Design the last compound gear in a toy car's steering gearbox. It takes the drive from an idler and passes it to a toothed sector.

Datum: the front bearing's thrust face; distances run aft along the gear's axis, in mm.

- Idler pinion: 10 teeth, module 0.4, shift +0.3, centre distance 10.48, teeth from 5.6 to 9.5. Ratio 10:42.
- The idler's own wheel, tip radius 8.7, turns beside it from 9.5 to 12.5.
- Sector: module 0.5, 54 teeth to the full circle, shift −0.3, centre distance 16.1, teeth from 0.4 to 5.4. Ratio 10:54.
- Plain greased bores: 2.52 across and 2.5 deep at the front; 2.48 across from 12.7 to 14.7 at the rear, with a closed end.
- Pressure angle 20°.
- Torque 37 N mm at motor stall, in both directions, in short bursts.
- It drops in from the rear before the lid closes.
- Volume: 100,000 a year.

The ratios and centres fix 42 teeth of module 0.4 and 10 of module 0.5. What remains is how to carry them. I mould wheel, pinion and both journals as one piece of acetal, which runs in greased plastic bores without a steel pin.

The idler's wheel decides the rear end. Its tips come within 10.48 − 8.7 = 1.8 mm of this axis, so the journal there must be thin. At 2.4 mm across it leaves 0.6 mm. It is 5.5 mm long, to reach past that wheel into the rear bore, and its end takes the thrust. The front journal is 2.3 mm long.

The wheel is 3 mm wide and lies wholly within the idler's pinion. The pinion is 5.8 mm long and covers the sector's 5 mm. At stall its teeth carry 37/2.5 = 15 N, about 20 MPa at the root.

A 1.4 mm recess in the wheel's back evens out the wall, so the rim shrinks round.

The model, in CadQuery:

```python
"""Steering gear. The Y values run aft from a zero 1.6 mm aft of the front bearing's thrust face; the model's z runs forward from the wheel's back, 9 mm aft of that face."""

from math import acos, cos, degrees, pi, radians, sin, tan
import cadquery as cq

MODULE = 0.5
FINE_MODULE = 0.4
SHIFT = 0.3
PINION_Z = 10
STEERING_Z = 42
FACE = 3


def polar(r, angle):
    return r * cos(radians(angle)), r * sin(radians(angle))


GEAR_Y = (7.4, -1.4)
GEAR_JOURNAL, JOURNAL_L, JOURNAL_Y = 2.4, 2.3, 12.9  # journals: across, length of the front one, and the Y at which the rear one ends, 14.5 mm aft of the thrust face


def turned(profile):
    """Revolves a profile of (r, height)."""
    return cq.Workplane("XZ").polyline(profile).close().revolve(360, (0, 0, 0), (0, 1, 0))


def post(d, z0, z1, draft, lead):
    """A round boss, d across at z0, that narrows toward z1 and ends in a lead-in."""
    tip = d / 2 - abs(z1 - z0) * tan(radians(draft))
    end = [(tip, z1 - lead * (1 if z1 > z0 else -1)), (tip - lead, z1)]
    return turned([(0, z0), (d / 2, z0), *end, (0, z1)])


def tooth_points(teeth, shift, k, module=MODULE):
    """The flanks, from root to tip, of an involute tooth about the angle 360 k / teeth. A wheel's long tips keep the mesh when the bores' play is taken up."""
    pitch = module * teeth / 2
    base, tip, root = pitch * cos(radians(20)), pitch + module * ((1 if shift > 0 else 1.1) + shift), pitch - module * (1.25 - shift)

    def half(r):
        pressure = acos(min(base / r, 1))
        return degrees((pi / 2 + 2 * shift * tan(radians(20))) / teeth + tan(radians(20)) - radians(20) - tan(pressure) + pressure)

    radii = (base, 0.6 * base + 0.4 * tip, tip)
    return [
        [polar(root, k * 360 / teeth + way * half(base))] + [polar(r, k * 360 / teeth + way * half(r)) for r in radii]
        for way in (-1, 1)
    ]


def gear(teeth, z0, z1, module=MODULE):
    """A wheel has a tooth on its x axis, a pinion a gap."""
    small = teeth < 17
    profile = cq.Workplane("XY", origin=(0, 0, z0))
    for k in range(teeth):
        up, down = tooth_points(teeth, SHIFT if small else -SHIFT, k + 0.5 * small, module)
        profile = profile.lineTo(*up[0]) if k else profile.moveTo(*up[0])
        profile = (
            profile.lineTo(*up[1])
            .threePointArc(up[2], up[3])
            .lineTo(*down[3])
            .threePointArc(down[2], down[1])
            .lineTo(*down[0])
        )
    return profile.close().extrude(z1 - z0)


def dish(teeth, hub, z, depth, module=MODULE):
    """The core of a wheel's face between hub and rim."""
    rim = module * teeth / 2 - 2.2
    return turned([(hub, z), (hub + 0.2, z + depth), (rim - 0.2, z + depth), (rim, z)])


def journal_gear(back, front, module):
    """A fine wheel and a pinion between two journals; z runs forward from the wheel's back."""
    return (
        gear(STEERING_Z, 0, FACE, FINE_MODULE)
        .union(gear(PINION_Z, FACE, back - front, module))
        .union(post(GEAR_JOURNAL, 0, back - JOURNAL_Y, draft=0.5, lead=0.3))
        .union(post(GEAR_JOURNAL, back - front, back - front + JOURNAL_L, draft=0.5, lead=0.3))
        .cut(dish(STEERING_Z, 2.3, 0, 1.4, FINE_MODULE))
    )


result = journal_gear(*GEAR_Y, MODULE)
```
